This link draws the lid of a case shut, and it is the only springy part of its toggle latch. Positions (mm back from the base's joint edge, mm above the wall); minus means toward the lid:

- lever pivot: 8.50, 7.50
- its holes in the lever, shut: 18.10, 6.20; with the lever lifted 30°: 17.46, 11.17
- bottom of the keeper's seat, which faces away from the joint: −7.58, 5.93

Needs:
1. Just taut at 30° lift, still in tension when shut. The other joints' play takes up 0.15 mm. The keeper is placed on the lid with the link hooked and snug at that lift, then screwed on, so the parts' scatter changes the gap between base and keeper plate, not the link's stretch.
2. Peak pull about 300 N; 150 N held; 5,000 closings.
3. The lever's walls are 13 mm apart outside and 11 mm inside, with 2.4 mm holes. The link goes in after both are plated.
4. It passes a 15 mm wide keeper and bracket, and a pin head reaching 8.1 mm from the centreline.
5. The keeper's seat is a groove of 1.2 mm radius.
6. Bright look; 500,000 a year.

Bent wire makes link and spring in one piece. I take 2.2 mm C45, hard drawn to 1000 MPa, which fits the groove and leaves 0.1 mm of play to one side in the lever's holes.

The seated crossbar's centre lies 1.1 mm beyond the groove's bottom, 26.66 mm from the holes at 30° lift. Less 0.25 mm of play, the loop is 26.41 mm long. At dead centre it stretches 0.27 mm, and shut 0.12 mm. I estimate 1000 to 1100 N/mm for the whole latch, so up to 300 N and about 120 N, still to be tested.

The legs are 19.2 mm apart between centres. Their inner faces lie 8.5 mm out, 0.4 mm clear of the pin head while the loop is centred. All corners share one 2.4 mm radius, for one bending tool.

The former leaves the ends spread. After chrome plating, a tool bows the crossbar to 8° at each end, which closes the legs without bending a plated corner. The straight ends are 3.5 mm long and reach 1.8 mm past the lever's inner faces, so they stay in when the loop shifts.

The model, in FreeCAD:

```python
"""Loop, drawn closed. Its origin is the middle between its ends; it lies in the XY plane, with the crossbar toward -X.
PIVOT and SEAT count x from the base's joint edge, with plus toward the lid.
The wire former leaves the crossbar flatter and the legs spread; bowing the crossbar then closes the legs into the lever."""

from math import cos, radians, sin, tan
import FreeCAD as App
import Part
from FreeCAD import Vector

T = 0.8
GAP = 0.5
CHANNEL_H = 9.1
BEND_R = 0.6
OUTER_R = BEND_R + T
PIVOT_X, PIVOT_Z, RIVET_HOLE = -8.5, 7.5, 2.1
LIP_X, SEAT_R, UNDERCUT = 7.7, 1.2, 30  # the rear wall is pressed in under a lip to the loop's seat
RAMP = 12
BED = 0.02  # the seat is pressed home on the side walls' edges, which back it against the loop's pull
KEEPER_ROOF = LIP_X - OUTER_R
SEAT_X = KEEPER_ROOF + T - BED
LIP_APEX = KEEPER_ROOF + OUTER_R * tan(radians(45 + UNDERCUT / 2))
KINK_REACH = SEAT_R / cos(radians(UNDERCUT + RAMP) / 2)
KINK_X = SEAT_X + SEAT_R - KINK_REACH * cos(radians(UNDERCUT - RAMP) / 2)
KINK_Z = CHANNEL_H - (LIP_APEX - KINK_X) / tan(radians(UNDERCUT))
SEAT_Z = KINK_Z - KINK_REACH * sin(radians(UNDERCUT - RAMP) / 2)
PIVOT_HOLE, CRANK_X, CRANK_Z, CRANK_HOLE = 2.2, -9.6, -1.3, 2.4
PIN_D = 2
FIT_LIFT = 30  # the lever's tip stands 11 higher than shut
WIRE_D, LOOP_W, LOOP_R = 2.2, 19.2, 2.4
PIVOT = Vector(PIVOT_X, 0, PIVOT_Z)
SEAT = Vector(GAP + SEAT_X + WIRE_D / 2, 0, SEAT_Z)  # the crossbar's centre, hooked
PLAY = (RIVET_HOLE - PIN_D + PIVOT_HOLE - PIN_D + CRANK_HOLE - WIRE_D) / 2  # three clearances lie in the pull
FIT_CRANK = App.Placement(PIVOT, App.Rotation(Vector(0, 1, 0), FIT_LIFT)).multVec(Vector(CRANK_X, 0, CRANK_Z))
LOOP_L = (SEAT - FIT_CRANK).Length - PLAY  # just taut at FIT_LIFT, it stays stretched past dead centre down to the stop
LEG_L = LOOP_L - 2 * LOOP_R
STUB_L = 3.5  # the ends stay through the lever's walls when the loop shifts and the pull spreads its legs
BOW_ANGLE = 8  # the crossbar is bowed outward
BOW_R = LOOP_R + (LOOP_W / 2 - LOOP_R) / sin(radians(BOW_ANGLE))
BOW_RISE = (BOW_R - LOOP_R) * (1 - cos(radians(BOW_ANGLE)))

bow_x = BOW_R * (1 - cos(radians(BOW_ANGLE))) - LOOP_L - BOW_RISE
bow_y = BOW_R * sin(radians(BOW_ANGLE))
leg_y = LOOP_W / 2
heel_y = leg_y - LOOP_R
stub_y = heel_y - STUB_L

# middles of the bends
heel_mid_x = -LOOP_R + LOOP_R * cos(radians(45))
heel_mid_y = heel_y + LOOP_R * sin(radians(45))
corner_mid_angle = radians((90 + BOW_ANGLE) / 2)
corner_mid_x = -LOOP_R - LEG_L - LOOP_R * cos(corner_mid_angle)
corner_mid_y = heel_y + LOOP_R * sin(corner_mid_angle)


def line(start, end):
    return Part.LineSegment(Vector(*start), Vector(*end)).toShape()


def arc(start, middle, end):
    return Part.Arc(Vector(*start), Vector(*middle), Vector(*end)).toShape()


path = Part.Wire([
    line((0, -stub_y), (0, -heel_y)),
    arc((0, -heel_y), (heel_mid_x, -heel_mid_y), (-LOOP_R, -leg_y)),
    line((-LOOP_R, -leg_y), (-LOOP_R - LEG_L, -leg_y)),
    arc((-LOOP_R - LEG_L, -leg_y), (corner_mid_x, -corner_mid_y), (bow_x, -bow_y)),
    arc((bow_x, -bow_y), (-LOOP_L - BOW_RISE, 0), (bow_x, bow_y)),
    arc((bow_x, bow_y), (corner_mid_x, corner_mid_y), (-LOOP_R - LEG_L, leg_y)),
    line((-LOOP_R - LEG_L, leg_y), (-LOOP_R, leg_y)),
    arc((-LOOP_R, leg_y), (heel_mid_x, heel_mid_y), (0, heel_y)),
    line((0, heel_y), (0, stub_y)),
])

profile = Part.Wire([Part.Circle(Vector(0, -stub_y, 0), Vector(0, -1, 0), WIRE_D / 2).toShape()])
result = path.makePipeShell([profile], True, False, 1)
Part.show(result)
```
